This part holds one end of a 15 mm shaft that couples the hips of a leg brace. The datum is the shaft's axis at the outer face of its spherical bearing, whose outer ring is 26 mm across and 9 wide, round a 22 mm ball. The shaft runs behind a bent frame bar: the bar's rear face lies 19.7 mm ahead of the axis, but is flat only from 11.6 mm inboard of the datum. Two M5 screws come through the bar at axis height, 19 and 33 mm inboard, and reach 6.5 mm past its face. A limit switch, 6.4 mm thick, sits on the outer face with M2 × 16 screws 32.5 mm above the axis, 5.6 ahead of it and 3.9 behind. The shaft loads the bearing with up to 1.1 kN, forward or rearward. Forty are made a year.

The bearing has to stand beyond the flat of the bar, so the block is an L: a 12 mm web round the bearing, and a foot that reaches 40 mm inboard from the outer face to find flat metal and both screws. I mill it from 7075-T6 plate in three set-ups: from the outer face, from the inner side, and from the front for the foot's two screw holes.

When the shaft pulls rearward, the block tips about the foot's inner end. The load is 35.5 mm from there and the screws 7 and 21 mm, so the outer screw takes about 1.7 kN, or 118 MPa in M5. The foot is 6.5 mm thick and tapped through, which uses all the thread that the screws offer.

The ring is pressed into a 25.98 mm seat, 9 mm deep, from the outer face. A 3 mm shoulder stops it, and its 23 mm opening clears the ball. The web rises to 38 mm above the axis for the switch's two tapped holes.

CAD program (CadQuery, mm):

```python
"""B bearing block. Carries one end of the shaft (the cross bar), and a limit switch on its outer face; its foot reaches inward along the bent frame bar (the U-bar).
The origin lies on the shaft's axis in the middle of the web, 6 mm inboard of the brief's datum, which is at the web's outer face; x points outboard, y rearward and z up."""

import math
import cadquery as cq

PLATE_95 = 9.53
LEAD = 0.4
U_BAR_T = PLATE_95
U_BAR_BACK = 157.5
CROSS_Y = 182
BAR_BEARING = (15, 26, 12, 9, 22)
BLOCK_BASE = 40
BLOCK_BASE_T = 8
BLOCK_T = 12
BLOCK_HALF = 17
BLOCK_TOP = 38
BLOCK_SCREWS = (-27, -13)
CAM_R = 17
CAM_OFF = 6
SWITCH_PITCH = 9.5
SWITCH_HINGE = (-8.6, 7.6)
SWITCH_REACH, SWITCH_RISE, SWITCH_ROLLER, SWITCH_SLOPE = 16, 3.4, 4.8, 7.5


def polar(radius, angle, about=(0, 0)):
    return about[0] + radius * math.cos(math.radians(angle)), about[1] + radius * math.sin(math.radians(angle))


ROLLER_AT = polar(math.hypot(SWITCH_REACH, SWITCH_RISE), SWITCH_SLOPE + math.degrees(math.atan2(SWITCH_RISE, SWITCH_REACH)), SWITCH_HINGE)
SWITCH_AT = (CAM_OFF - ROLLER_AT[0], CAM_R + SWITCH_ROLLER / 2 + ROLLER_AT[1])  # (y, z) from the cross bar
BLOCK_FOOT = U_BAR_BACK + U_BAR_T / 2 - CROSS_Y

half = BLOCK_HALF
_, outside, _, wide, ball = BAR_BEARING

web = (
    cq.Workplane("XY", origin=(0, BLOCK_FOOT, -half))
    .box(BLOCK_T, half - BLOCK_FOOT, BLOCK_TOP + half, centered=(True, False, False))
    .edges("|X and >Z").fillet(8)
    .edges("|X and >Y and <Z").fillet(15)
)
foot = cq.Workplane("XY", origin=(BLOCK_T / 2 - BLOCK_BASE, BLOCK_FOOT, -half)).box(
    BLOCK_BASE, BLOCK_BASE_T - 1.5, 2 * half, centered=False
)

block = (
    web.union(foot)
    .faces(">X").workplane(origin=(0, 0, 0))
    .pushPoints([(SWITCH_AT[0] + way * SWITCH_PITCH / 2, SWITCH_AT[1]) for way in (1, -1)])
    .hole(2)
    .faces(">X").workplane(origin=(0, 0, 0))
    .hole(ball + 1)
    # the bearing's seat, with a lead-in
    .faces(">X").workplane(origin=(0, 0, 0))
    .cskHole(outside - 0.02, outside - 0.02 + 2 * LEAD, 90, depth=wide)
    .faces("<Y").workplane(origin=(0, 0, 0))
    .pushPoints([(x, 0) for x in BLOCK_SCREWS])
    .hole(5, BLOCK_BASE_T)
)

result = block
```
